We need the ring that carries a painting robot's J1 reducer on its cast base; 200 a year. Heights are from the base's deck.

- Base: deck 334 across, with a 230 bore, 10 deep, and a 222 opening below. It can be tapped where you like.
- Reducer: its foot, 200 across, stands at +46. It has twelve M12 threads on a 146 circle, a face O-ring of 111 mean diameter and a 94 hollow.
- Cable sleeve: comes up from below, 66 across. Its 94 flange bears at +22, with four M5 screws on an 82 circle.
- Turret neck: 278 across, turns at +53.
- Cable bracket: hangs at −8 on two M6 screws, at x 93, y −13 and −27.
- Zero mark: a 30 × 24 plate, glued on top of the ring just outside the neck. A witness hole, 3 across and 2 deep, at x −155, y 0, shows its place.

Used grease collects between the sleeve, 62 across there, and the reducer's hollow. It must be drained from the side, above the deck. The joint passes 2450 N m of torque and about 4200 N m of tilt.

Tilt decides the outer screw circle. Twelve M10 screws on a 306 circle see at most 4 × 4200 / (12 × 0.306) = 4.6 kN each, and the reducer's M12 screws 9.6 kN.

Ductile iron, sand cast and milled all over, gives a stiff one-piece ring without costly tooling. The flange is 330 across and 34 thick, with counterbored screws outside the turning neck. Above it a 286 step rises to +50, 3 mm under the neck.

A 24 mm web joins the two seats. A recess 200 across and 4 deep centres the reducer on top. Below, a 170 recess gives room for the M12 heads and the sleeve's flange. The lower spigot has 0.3 mm of play in the base.

Grease drops through an 8 mm hole at radius 42 and leaves by a 6 mm cross-drilling. This runs between two reducer screws to an M10 plug on a milled flat.

The part in CadQuery (millimetres):

```python
"""Base ring. Heights are from the floor; the base's deck is at z = 150."""

import math
import cadquery as cq

PITCH = {5: 0.8, 6: 1, 10: 1.5}
CLEAR = {10: 11, 12: 13.5}


def polar(r, angle):
    return r * math.cos(math.radians(angle)), r * math.sin(math.radians(angle))


def facing_down(z):
    return cq.Workplane(cq.Plane((0, 0, z), (1, 0, 0), (0, 0, -1)))


def radial(d, angle):
    """A face on the side of a drum; its first coordinate runs along the drum."""
    return cq.Workplane(cq.Plane((*polar(d / 2, angle), 0), (0, 0, 1), (*polar(1, angle), 0)))


def tapped(places, d, depth):
    """Tapped holes with their lead-in; the pilot runs on beyond the thread."""
    pilot, end = d - PITCH[d], depth + 2 * PITCH[d]
    tool = (
        cq.Workplane("XZ")
        .polyline([
            (0, 0), (d / 2 + 0.3, 0), (d / 2, -0.3), (d / 2, -depth),
            (pilot / 2, -depth), (pilot / 2, -end), (0, -end - 0.18 * pilot),
        ])
        .close()
        .revolve(360, (0, 0, 0), (0, 1, 0))
        .val()
    )
    return places.eachpoint(lambda place: tool.moved(place), useLocalCoordinates=True)


J1_FOOT = 196
J1_OUTPUT_D = 200
DECK_Z = 150
RING_SPIGOT_D, RING_PLAY = 230, 0.3
SLEEVE_SEAT = 172
RING_FACE = 184
RING_GREASE_ANGLE, RING_GREASE_R = 15, 42  # the old grease leaves under the reducer, beside the sleeve
NECK_Z = 203

spigot = RING_SPIGOT_D - RING_PLAY

# corners (d, z) of the turned piece, up the outside and down the inside
BASE_RING = [
    (spigot - 2, 142), (spigot, 143), (spigot, DECK_Z),
    (328, DECK_Z), (330, DECK_Z + 1), (330, RING_FACE - 1), (328, RING_FACE),
    (286, RING_FACE), (286, 199), (284, 200),
    (J1_OUTPUT_D + 2, 200), (J1_OUTPUT_D, 199), (J1_OUTPUT_D, J1_FOOT),
    (68, J1_FOOT), (66, J1_FOOT - 1), (66, SLEEVE_SEAT + 1), (68, SLEEVE_SEAT),
    (170, SLEEVE_SEAT), (170, 143), (172, 142),
]

ring = (
    cq.Workplane("XZ")
    .polyline([(d / 2, z) for d, z in BASE_RING])
    .close()
    .revolve(360, (0, 0, 0), (0, 1, 0))
)

# milled flat for the grease outlet
ring = ring.cut(
    radial(280, RING_GREASE_ANGLE)
    .moveTo((RING_FACE + NECK_Z) / 2, 0)
    .rect(NECK_Z - RING_FACE, 80)
    .extrude(5)
)

# ring screws
top = cq.Workplane("XY", origin=(0, 0, RING_FACE))
ring = ring.copyWorkplane(top).polarArray(306 / 2, 15, 360, 12).cboreHole(CLEAR[10], 18, 11)

# witness of the zero mark
ring = ring.copyWorkplane(top).pushPoints([(-155, 0)]).hole(3, 2)

# reducer screws
ring = (
    ring.copyWorkplane(facing_down(SLEEVE_SEAT))
    .polarArray(146 / 2, 0, 360, 12)
    .hole(CLEAR[12], J1_FOOT - SLEEVE_SEAT)
)

# sleeve screws
ring = ring.cut(tapped(facing_down(SLEEVE_SEAT).polarArray(82 / 2, 45, 360, 4), 5, 10))

# bracket screws
ring = ring.cut(tapped(facing_down(142).pushPoints([(93, 13), (93, 27)]), 6, 11))

# grease outlet
ring = ring.cut(tapped(radial(280, RING_GREASE_ANGLE).pushPoints([(192, 0)]), 10, 12))

# grease ways
ring = (
    ring.copyWorkplane(radial(250, RING_GREASE_ANGLE))
    .pushPoints([(191, 0)])
    .hole(6, 250 / 2 - RING_GREASE_R)
)
ring = (
    ring.copyWorkplane(cq.Workplane("XY", origin=(0, 0, J1_FOOT)))
    .pushPoints([polar(RING_GREASE_R, RING_GREASE_ANGLE)])
    .hole(8, 10)
)

result = ring
```
